- Replaces the missing side of a cable tray at a branch mouth: it carries the ends of three rungs while cables pass over it.
- Datum: mid length, with heights from the tray's base.
- Two curved aluminium sides, 3.2 mm thick, meet its axis at ±218.5 mm on their cable faces, 52.5° from square. Their outer faces are open to a torch; nothing may stand proud of them.
- Three 25.4 mm aluminium rungs arrive square from one side at 0 and ±165.1 mm, axes 25.4 mm high. Their ends can be shaped to suit and are welded on.
- Cables lie at 33.8 mm. Below 4.2 mm the sides' corners begin.
- Loads: 890 N at the middle, 94 N of spread cable and 47 N from each rung.
- Outdoor use, 2,000 per year.

Between the cable bed and the sides' corners there are 29.6 mm of height. A 28.6 mm round tube uses nearly all of it, with its crown at 33.8 mm and its axis at 19.5 mm.

The ends meet the sides too obliquely to be swaged, so the tube passes through and is welded from outside. Sawn mitres bring the ends flush with the outer faces, and the bore stays open.

The middle rung's weld falls where bending is greatest, so the softened metal decides the wall. With pinned ends the moment is 890 × 437 / 4 plus 12,800 from the cables, or 110,000 N·mm. A 4.8 mm wall gives 1,838 mm³ and 60 MPa, against about 95 to 105 MPa beside a weld in 6061-T6. A 2.5 mm wall would have about 1,230 mm³ and see 89 MPa, too close to that yield.

It is left round, without a flat, which keeps the full section under the welds.

CAD program (build123d, mm):

```python
"""Cross tube, drawn about its own axis: z = 0 here is 19.5 mm above the tray's base."""

from functools import partial
from math import copysign, sqrt
from build123d import *

INCH = 25.4
WIDTH = 9 * INCH  # NEMA VE 1 inside width, at all three openings
RADIUS = 10.5 * INCH  # cable face of the curved rails; tighter than the 12 in at which NEMA VE 1's radii begin
LENGTH = WIDTH + 2 * RADIUS
BRANCH_SETBACK, BRANCH_PITCH = 2.5 * INCH, 74
SHORT_Y, LONG_Y, CROSS_Y = (BRANCH_SETBACK + i * BRANCH_PITCH for i in range(3))  # from the branch opening
HEIGHT = 4 * INCH
WEB = INCH / 8  # web and flanges
CROSS_D = 9 / 8 * INCH  # stouter than a rung: it carries the inner rungs and is softened by their welds
CROSS_WALL = 3 / 16 * INCH
OVERRUN = 30  # how far stock and cutters run past a web


def arc_reach(offset, depth=0):
    """How far a curved web, at a depth behind its cable face, lies from its centre along a line that passes it at this offset."""
    return sqrt((RADIUS - depth)**2 - offset**2)


def half_span(y, depth=0):
    """Half the distance between the curved webs, y from the branch opening."""
    return LENGTH / 2 - arc_reach(y, depth)


def curved_room(centre, near, far):
    """The room between two depths behind a curved rail's cable face."""
    with BuildPart() as room:
        with Locations(centre):
            Cylinder(RADIUS - near, HEIGHT)
            Cylinder(RADIUS - far, HEIGHT, mode=Mode.SUBTRACT)
    return room.part


def curved_web(x, y):
    at = Vector(x - copysign(arc_reach(y, WEB), x), 0, 0)
    return partial(curved_room, (x, y)), Plane(at, z_dir=Vector(x, y, 0) - at)


def branch_webs(y):
    return [curved_web(side * LENGTH / 2, -y) for side in (-1, 1)]


def pipe(d, bore, start, end):
    """A length of tube along x that runs past both places."""
    with BuildPart() as tube:
        with BuildSketch(Plane.YZ.offset(start - OVERRUN)):
            Circle(d / 2)
            Circle(bore / 2, mode=Mode.SUBTRACT)
        extrude(amount=end - start + 2 * OVERRUN)
    return tube.part


stock = pipe(CROSS_D, CROSS_D - 2 * CROSS_WALL, -half_span(CROSS_Y), half_span(CROSS_Y))
y = CROSS_Y

with BuildPart() as tube:
    add(stock)
    for room, mouth in branch_webs(y):
        split(bisect_by=mouth, keep=Keep.BOTTOM)

result = tube.part
```
